Floor of a robot's drive box, in air; it carries the lift. Datum: lift screw axis and the plate's top face, mm.
- Box 240 x 210, centred at x −15. Panels 4.76 thick lap the sides; each has three M3 screws, 4.5 below datum, mid-side and 15 from the corners.
- Standing on top, with M5 threads: screw bearing block (±10, ±28), pillar (−96, −58/−18/22), posts (80, ±80).
- The block's retainer, 32 square, and the screw's end reach 9 down.
- Lift motor stand, M4 at (−55, 87), (−87, 87), (−87, 55): shifts 6 toward the screw, 2 away.
- A 40 square motor at (0, −70), its plug out to x 30, dips 6 down.
- Screws above (±18.5, ±13) are tightened from beneath.
- Board standoffs M3 (30/84, −54/28); M4 fittings (80, 43/67), (94, −10), (48, −84), (44, 86).
- The screw pulls up or pushes down with 2,000 N at worst.
- 100 a year.

The plate is milled from 6061 and anodised. It is 13 mm thick, with a 3.5 mm lip at the bottom that the panels stand over; their M3 threads go into the rebated edge above it.

Two joined pockets, 8 deep, let the motor and its plug dip in and leave 2 mm under the motor. A 10 mm deep recess takes the retainer and the screw's end.

The screw's load bends the plate between pillar and posts: 2,000 × 96 × 80 / 176 = 87 N m. Beside the recess two strips keep full thickness, each 17 wide after its counterbore. Even if they alone carry it, 87,000 / (2 × 17 × 13² / 6) is about 90 MPa, well under the alloy's yield.

The motor stand gets three slots, 8 mm between centres and sunk for the heads, so the belt is tensioned from below. Four 5.5 mm holes pass a driver to the screws above. Pillar and post screws are countersunk, so nothing stands out underneath.

CAD program (FreeCAD, mm):

```python
"""Base plate. Here z = 0 is its underside; the brief's datum, the top face, is at z = 13."""

import math
import FreeCAD as App
import Part
from FreeCAD import Vector

PITCH = {2: 0.4, 2.5: 0.45, 3: 0.5, 4: 0.7, 5: 0.8, 6: 1, 8: 1.25}
CLEARANCE = {2: 2.4, 2.5: 2.9, 3: 3.4, 4: 4.5, 5: 5.5, 6: 6.6}
COUNTERBORE = {3: 6, 4: 7.5, 5: 9.5, 6: 11}
DRILL_POINT = 140
BOX_L = 240
BOX_W = 210
BOX_X = -15
PANEL = 4.76
BASE_EDGE = 3.5
BASE_T = 13
PANEL_SCREW_INSET = 15
PANEL_SCREW_Z = (8.5, 173)
FRAME_EARTH = (44, 86)
HARNESS_Y = 55
POSTS = [(80, -80), (80, 80)]
PILLAR_X = -96
BASE_SINK, BASE_POCKETS = 8, [(-1, -69, 50, 50), (27, -70, 36, 20), (-3, 67, 70, 46), (57, -13, 40, 66)]  # the first two clear the turn motor and its plug
PILLAR_FOOT_Y = (-58, -18, 22)
MOUNT_SCREWS = (37, 26)
DRIVER_HOLE = 5.5
SUPPORT_SCREWS = (20, 56)
SUPPORT_SINK = 5.5
RETAINER_ROOM = (46, 35, 10)
LIFT_CENTRES = 100.4
LIFT_MOTOR_ANGLE = 135
BRIDGE_IN, BRIDGE_OUT, BRIDGE_SINK_W, BRIDGE_SINK = 6, 2, 10, 5.5  # pushed in, the bridge lets the belt pass a flange
MOTOR_SCREW_R = 23
BOARD_AT = (57, -13)
BOARD_HOLES = (82, 54)
CLAMP_X = 80
CLAMP_PITCH = 24
CLIP_T = 1.5
CLIP_TAB = 5.5
LOOP_X = 82
LOOP_D = 12.7
LOOP_CLIP_Y = -10
CELL_SCREW = (48, -84)


def polar(r, angle):
    return r * math.cos(math.radians(angle)), r * math.sin(math.radians(angle))


def corners(dx, dy, x=0, y=0):
    return [(x + a * dx / 2, y + b * dy / 2) for a in (-1, 1) for b in (-1, 1)]


def above(z, points=((0, 0),)):
    """Holes or screws that enter a face from above."""
    return [App.Placement(Vector(x, y, z), App.Rotation()) for x, y in points]


def below(z, points=((0, 0),)):
    return [App.Placement(Vector(x, y, z), App.Rotation(Vector(1, 0, 0), 180)) for x, y in points]


def panel_planes(inset=0):
    """Front, cable end, rear and label end: each face's plane (x to the right, y up) and its width."""
    ways = [((0, -1), BOX_W, BOX_L), ((1, 0), BOX_L, BOX_W), ((0, 1), BOX_W, BOX_L), ((-1, 0), BOX_L, BOX_W)]
    planes = []
    for (a, b), depth, width in ways:
        origin = Vector(BOX_X + a * (depth / 2 - inset), b * (depth / 2 - inset), 0)
        turn = App.Rotation(Vector(-b, a, 0), Vector(0, 0, 1), Vector(a, b, 0))
        planes.append((App.Placement(origin, turn), width))
    return planes


def panel_holes(width, heights=PANEL_SCREW_Z):
    return [(k * (width / 2 - PANEL_SCREW_INSET), z) for z in heights for k in (-1, 0, 1)]


def panel_screws(inset, heights=PANEL_SCREW_Z):
    return [plane * App.Placement(Vector(x, z, 0), App.Rotation()) for plane, width in panel_planes(inset) for x, z in panel_holes(width, heights)]


def clip_eye(bore):
    """The middle of a P-clip's loop, from its screw and its seat."""
    return bore / 2 + CLIP_TAB, bore / 2 + CLIP_T


FOOT_SCREWS = [(PILLAR_X, y) for y in PILLAR_FOOT_Y] + POSTS
LIFT_MOTOR, BRIDGE_LEGS = polar(LIFT_CENTRES, LIFT_MOTOR_ANGLE), [polar(MOTOR_SCREW_R, LIFT_MOTOR_ANGLE + a) for a in (-90, 0, 90)]
BRIDGE_SCREWS = [(LIFT_MOTOR[0] + x, LIFT_MOTOR[1] + y) for x, y in BRIDGE_LEGS]
STANDOFFS = corners(*BOARD_HOLES[::-1], *BOARD_AT)
LOOP_SCREWS = [(LOOP_X + k * clip_eye(LOOP_D)[0], LOOP_CLIP_Y) for k in (-1, 1)]  # two clips' screws, of which only the second is in this plate
CLAMP_SCREWS = [(CLAMP_X, HARNESS_Y + k * CLAMP_PITCH / 2) for k in (-1, 1)]


def point_of(d):
    return d / 2 / math.tan(math.radians(DRILL_POINT / 2))


def bored(*steps):
    """A hole of revolution, given as (diameter, depth) from its mouth inward."""
    points = [(0, 0), *steps]
    if steps[-1][0]:
        points.append((0, steps[-1][1]))
    points.append((0, 0))
    face = Part.Face(Part.makePolygon([Vector(d / 2, 0, -z) for d, z in points]))
    return face.revolve(Vector(0, 0, 0), Vector(0, 0, 1), 360)


def through(d, length):
    return bored((d, 0), (d, length))


def tapped(d, depth):
    """A blind thread, drilled three pitches deeper."""
    core, end = d - PITCH[d], depth + 3 * PITCH[d]
    return bored((d, 0), (d, depth), (core, depth), (core, end), (0, end + point_of(core)))


def counterbored(screw, length, sink):
    d = COUNTERBORE[screw]
    return bored((d, 0), (d, sink), (CLEARANCE[screw], sink), (CLEARANCE[screw], length))


def countersunk(screw, length):
    """For a head to ISO 10642."""
    head, d = 2.24 * screw, CLEARANCE[screw]
    return bored((head, 0), (d, (head - d) / 2), (d, length))


def placed(shape, places):
    return [shape.transformed(place.toMatrix()) for place in places]


def pocket(x, y, length, width, radius, depth):
    """A pocket with rounded corners, sunk from the top face."""
    box = Part.makeBox(length, width, depth, Vector(x - length / 2, y - width / 2, BASE_T - depth))
    return box.makeFillet(radius, [e for e in box.Edges if e.BoundBox.ZLength > depth / 2])


def slot(centres, width, depth):
    """A slot along x, from z = 0 up."""
    a, r = centres / 2, width / 2
    outline = Part.Wire([
        Part.LineSegment(Vector(-a, -r, 0), Vector(a, -r, 0)).toShape(),
        Part.Arc(Vector(a, -r, 0), Vector(a + r, 0, 0), Vector(a, r, 0)).toShape(),
        Part.LineSegment(Vector(a, r, 0), Vector(-a, r, 0)).toShape(),
        Part.Arc(Vector(-a, r, 0), Vector(-a - r, 0, 0), Vector(-a, -r, 0)).toShape(),
    ])
    return Part.Face(outline).extrude(Vector(0, 0, depth))


plate = Part.makeBox(BOX_L, BOX_W, BASE_EDGE, Vector(BOX_X - BOX_L / 2, -BOX_W / 2, 0))
plate = plate.fuse(Part.makeBox(
    BOX_L - 2 * PANEL, BOX_W - 2 * PANEL, BASE_T - BASE_EDGE,
    Vector(BOX_X - BOX_L / 2 + PANEL, -BOX_W / 2 + PANEL, BASE_EDGE),
)).removeSplitter()

for x, y, length, width in BASE_POCKETS:
    plate = plate.cut(pocket(x, y, length, width, 9, BASE_SINK))
plate = plate.removeSplitter()

# for the ball screw's retainer and lock nut
plate = plate.cut(pocket(0, 0, *RETAINER_ROOM[:2], 4.5, RETAINER_ROOM[2]))

shift_x, shift_y = polar((BRIDGE_OUT - BRIDGE_IN) / 2, LIFT_MOTOR_ANGLE)
bridge_slots = [App.Placement(Vector(x + shift_x, y + shift_y, 0), App.Rotation(Vector(0, 0, 1), LIFT_MOTOR_ANGLE)) for x, y in BRIDGE_SCREWS]
for width, depth in ((CLEARANCE[4], BASE_T), (BRIDGE_SINK_W, BRIDGE_SINK)):  # the lift belt is tensioned from below
    plate = plate.cut(placed(slot(BRIDGE_IN + BRIDGE_OUT, width, depth), bridge_slots))

plate = plate.cut(placed(countersunk(5, BASE_T), below(0, FOOT_SCREWS)))
plate = plate.cut(placed(counterbored(5, BASE_T, SUPPORT_SINK), below(0, corners(*SUPPORT_SCREWS))))
# a driver reaches the nut mount's screws
plate = plate.cut(placed(through(DRIVER_HOLE, BASE_T), below(0, corners(*MOUNT_SCREWS))))
for size, points in ((3, STANDOFFS), (4, [FRAME_EARTH, CELL_SCREW, LOOP_SCREWS[1]])):
    plate = plate.cut(placed(tapped(size, 2 * size), above(BASE_T, points)))
plate = plate.cut(placed(through(4, BASE_T), above(BASE_T, CLAMP_SCREWS)))
plate = plate.cut(placed(tapped(3, 6.5), panel_screws(PANEL, PANEL_SCREW_Z[:1])))

result = plate.removeSplitter()
Part.show(result)
```
